This cover closes the battery opening of a foam-bodied drone and is lifted off by hand before each flight. We need 300 a year.

Datum: centre line at belly level, y aft from the wing root's leading edge.

- Opening: full fuselage width above z = 108, from y = -192 (at z = 125.3, the top of its floor) to -20 (at z = 128). Forward of y = -162 its floor climbs at 30°. The ends lean outward 15° toward the top. A neck 100 mm wide, above z = 138, continues to y = 18 at the crown.
- Outside, continue the fuselage. Half width/crown: 43/129 at y = -200, 57/142 at -170, 72/151 at -120, 79/156 at -60, 80/158 at 0.
- Latch cup: 30 mm across with a keyed 12 mm barrel, at y = -14, floor at z = 153.5. Its bar sweeps a 42 mm radius just below z = 138, with a 0.7 mm pip on top.
- A 10 x 3 mm magnet faces one in the climbing floor, 23 mm up the slope.
- The battery plug reaches z = 114.

Suction at 20 m/s is about 6 N.

With only 6 N of suction, weight and a clean fit matter more than strength, so the hatch is moulded in the same bead foam as the body. The wall is 8 mm, which leaves some 30 mm above the battery plug. A 0.3 mm gap at the ends and round the neck lets it drop in, and the leaning ends free it as soon as it lifts.

Two places stay solid. From y = -36 aft the foam above z = 138 is solid under the latch, so the cup has a stepped seat of 30.1 and 12.1 mm with a keyway that stops it turning. Ahead of y = -174 the nose is solid and takes the magnet in a pocket 3 mm deep, square to the slope.

Under the latch a shallow round recess, 86 mm across, rises to z = 139.4. It clears the pip on the sweeping bar. The hollow opens downward, so one core forms it. The magnet's pocket leans 30° from that core's pull, a 1.5 mm undercut over its depth, so it is cut after moulding.

The part in build123d (millimetres):

```python
"""Front hatch."""

import math
from functools import cache
from build123d import *

CUT, KEEP = Mode.SUBTRACT, Mode.INTERSECT
GUARD_T = 0.8
FUSELAGE = [(-215, 33, 50, 116, 83, 2, 2), (-200, 43, 41, 129, 83, 2.15, 2.2), (-170, 57, 24, 142, 84, 2.3, 2.9),
            (-120, 72, 3, 151, 85, 2.5, 4), (-60, 79, GUARD_T, 156, 87, 2.5, 4.2), (0, 80, GUARD_T, 158, 88, 2.5, 4),
            (100, 80, GUARD_T, 158, 88, 2.5, 4), (200, 79, GUARD_T, 157, 88, 2.6, 4), (300, 77, GUARD_T, 154, 88, 2.7, 4),
            (400, 73, 6, 150, 90, 2.7, 4), (500, 63, 24, 144, 94, 2.7, 3.8), (600, 51, 52, 136, 99, 2.8, 3.5),
            (700, 35, 79, 127, 104, 2.8, 3.2), (800, 22, 84, 121, 104, 2.8, 3), (880, 11, 88, 118, 104, 2.6, 2.6)]
WALL, ROOM = 8, (-174, 690)  # foam wall and the length of the hollow
SEAM = 0.3
SILL, DECK, HATCH_HALF = 108, 138, 50
FRONT_HATCH, REAR_HATCH = (-192, 18), (72, 330)
CANOPY_END, RAMP_Y, RAMP = -20, -162, 30
HATCH_LEAN = 15
MAGNET = Pos(0, RAMP_Y, SILL) * Rot(-RAMP, 0, 0) * Pos(0, -23, 0)  # mouth of the magnet's pocket, 23 up the climbing floor
MAGNET_D, MAGNET_H = 10, 3
LATCH_YS, LATCH_FLOOR, LATCH_CUP_D, LATCH_BARREL_D = (-14, 96), 153.5, 30, 12
LATCH_REACH = 42
LATCH_KEY = 2
PIP_H = 0.7
GPS_Y = 384
GPS_D = 26
GPS_Z = 130  # floor of the receiver's pocket
SLIDE = 0.1
TAIL_TUBE_Z = 95.5
TAIL_TUBE = (304, 822)
CAGE_Y = (-80, 312)


def block(xs, ys, zs, mode=Mode.ADD, at=Location()):
    """A box between limits; a single number stands for plus and minus that much."""
    (x0, x1), (y0, y1), (z0, z1) = (sorted(r) if isinstance(r, tuple) else (-r, r) for r in (xs, ys, zs))
    add(Solid.make_box(x1 - x0, y1 - y0, z1 - z0, Plane((x0, y0, z0))).moved(at), mode=mode)


def barrel(start, end, d, mode=Mode.ADD, at=Location()):
    """A round boss, or with CUT a hole, from one point to another."""
    way = Vector(end) - Vector(start)
    add(Solid.make_cylinder(d / 2, way.length, Plane(origin=start, z_dir=way)).moved(at), mode=mode)


def prism(plane, corners, limits, mode=Mode.ADD, radius=0):
    """A polygon on that plane, extruded between two distances from it."""
    with BuildSketch(plane.offset(limits[0])) as outline:
        Polygon(*corners, align=None)
        if radius:
            fillet(outline.vertices(), radius)
    extrude(outline.sketch, limits[1] - limits[0], dir=plane.z_dir, mode=mode)


def about(middle, size):
    return middle - size / 2, middle + size / 2


def row_at(rows, x):
    """The row at x, on curves that pass through the given rows and never overshoot them."""
    rates = [[(v - u) / (b[0] - a[0]) for u, v in zip(a, b)] for a, b in zip(rows, rows[1:])]
    slopes = [rates[0], *([2 * p * q / (p + q) if p * q > 0 else 0 for p, q in zip(a, b)] for a, b in zip(rates, rates[1:])), rates[-1]]
    k = max([0] + [i for i, row in enumerate(rows[:-1]) if row[0] <= x])
    h = rows[k + 1][0] - rows[k][0]
    t = (x - rows[k][0]) / h
    return [(1 + 2 * t) * (1 - t) ** 2 * a + t * (1 - t) ** 2 * h * p + t * t * (3 - 2 * t) * b + t * t * (t - 1) * h * q
            for a, b, p, q in zip(rows[k], rows[k + 1], slopes[k], slopes[k + 1])]


def stations(rows, count, limits=None):
    """Rows at even steps along the outline, closer where it turns in."""
    x0, x1 = limits or (rows[0][0], rows[-1][0])
    fine = [row_at(rows, x0 + (x1 - x0) * k / 2000) for k in range(2001)]
    run = [0]
    for a, b in zip(fine, fine[1:]):
        run.append(run[-1] + math.hypot(b[0] - a[0], 2 * (b[1] - a[1])))
    return [fine[min(range(2001), key=lambda i: abs(run[i] - run[-1] * k / (count - 1)))] for k in range(count)]


def oval(y, half, keel, crown, widest, above, below):
    """A section of the fuselage: two superellipses that meet at the widest line."""
    edges = []
    for high, power in ((crown - widest, above), (keel - widest, below)):
        points = []
        for k in range(17):
            c, s = math.cos(k * math.pi / 16), math.sin(k * math.pi / 16)
            r = (abs(c) ** power + abs(s) ** power) ** (-1 / power)
            points.append(Vector(half * r * c, y, widest + high * r * s))
        ways = [Vector(0, 0, way * high * math.pi / 16) for way in (1, -1)]
        edges.append(Edge.make_spline(points, ways, parameters=list(range(17)), scale=False))
    return Wire(edges)


def grown(row, by):
    """A row of the fuselage, moved out or in by that much along the skin's normal."""
    ahead = row_at(FUSELAGE, row[0] + 1)
    return [row[0], *(row[i] + way * by * math.hypot(1, ahead[i] - row[i]) for i, way in ((1, 1), (2, -1), (3, 1))), *row[4:]]


@cache
def fuselage_skin(grow=0, limits=None):
    """The fuselage as one solid, grown or shrunk by that much all round."""
    return Solid.make_loft([oval(*grown(row, grow)) for row in stations(FUSELAGE, 36, limits)])


@cache
def fuselage_room():
    """The fuselage's hollow, less the ledges and pads that stand in it, all of them aft of this hatch."""
    with BuildPart() as room:
        add(fuselage_skin(-WALL, ROOM))
        block(90, (CAGE_Y[1], REAR_HATCH[1] + 18), (DECK - 8, 200), CUT)  # pocket of the rear hatch's tongue
        block(90, about(GPS_Y, GPS_D + 20), (GPS_Z - 5, 200), CUT)  # pad of the satellite receiver
        block(90, about(sum(TAIL_TUBE) / 2, 10), (TAIL_TUBE_Z - 10, 200), CUT)  # web that steadies the tail tube
    return room.part


def end_face(y, level, lean, low):
    """A hatch's end from the side, from the top down to a height; it passes y at that level and leans aft by that angle."""
    return [(y + (z - level) * math.tan(math.radians(lean)), z) for z in (200, low)]


def canopy_line(gap):
    """The front hatch's canopy, seen from the side."""
    front = FRONT_HATCH[0] + gap
    ramp = SILL + (RAMP_Y - front) * math.tan(math.radians(RAMP))
    return [*end_face(front, ramp, -HATCH_LEAN, ramp), (RAMP_Y, SILL), *end_face(CANOPY_END - gap, DECK - 10, HATCH_LEAN, SILL)[::-1]]


def front_outline(gap):
    """The canopy, and the narrower part that carries its latch."""
    prism(Plane.YZ, canopy_line(gap), (-120, 120))
    rear = FRONT_HATCH[1] - gap
    prism(Plane.YZ, [(2 * CANOPY_END, DECK), (2 * CANOPY_END, 200), *end_face(rear, row_at(FUSELAGE, rear)[3], HATCH_LEAN, DECK)], about(0, 2 * (HATCH_HALF - gap)))


LATCHES = [Pos(0, y, LATCH_FLOOR) * Rot(0, 0, a) for y, a in zip(LATCH_YS, (0, 180))]


def latch_seat(latch):
    """Stepped hole of the latch cup with its keyway, and room for the bar's pip below."""
    low = DECK - LATCH_FLOOR
    barrel((0, 0, -1.5), (0, 0, 20), LATCH_CUP_D + SLIDE, CUT, latch)
    barrel((0, 0, low - 1), (0, 0, 20), LATCH_BARREL_D + SLIDE, CUT, latch)
    block((0, LATCH_BARREL_D / 2 + LATCH_KEY + 0.2), (LATCH_KEY + SLIDE) / 2, (low - 1, 0), CUT, latch)
    barrel((0, 0, low - 1), (0, 0, low + 2 * PIP_H), 2 * LATCH_REACH + 2, CUT, latch)


with BuildPart() as outline:
    front_outline(SEAM)
with BuildPart() as inside:
    add(fuselage_room())
    block(90, (LATCH_YS[0] - 22, 60), (DECK, 200), CUT)  # pad under the latch
with BuildPart() as hatch:
    add(fuselage_skin())
    add(outline.part, mode=KEEP)
    add(inside.part, mode=CUT)
    latch_seat(LATCHES[0])
    barrel((0, 0, -1), (0, 0, MAGNET_H), MAGNET_D + SLIDE, CUT, MAGNET)

result = hatch.part
```
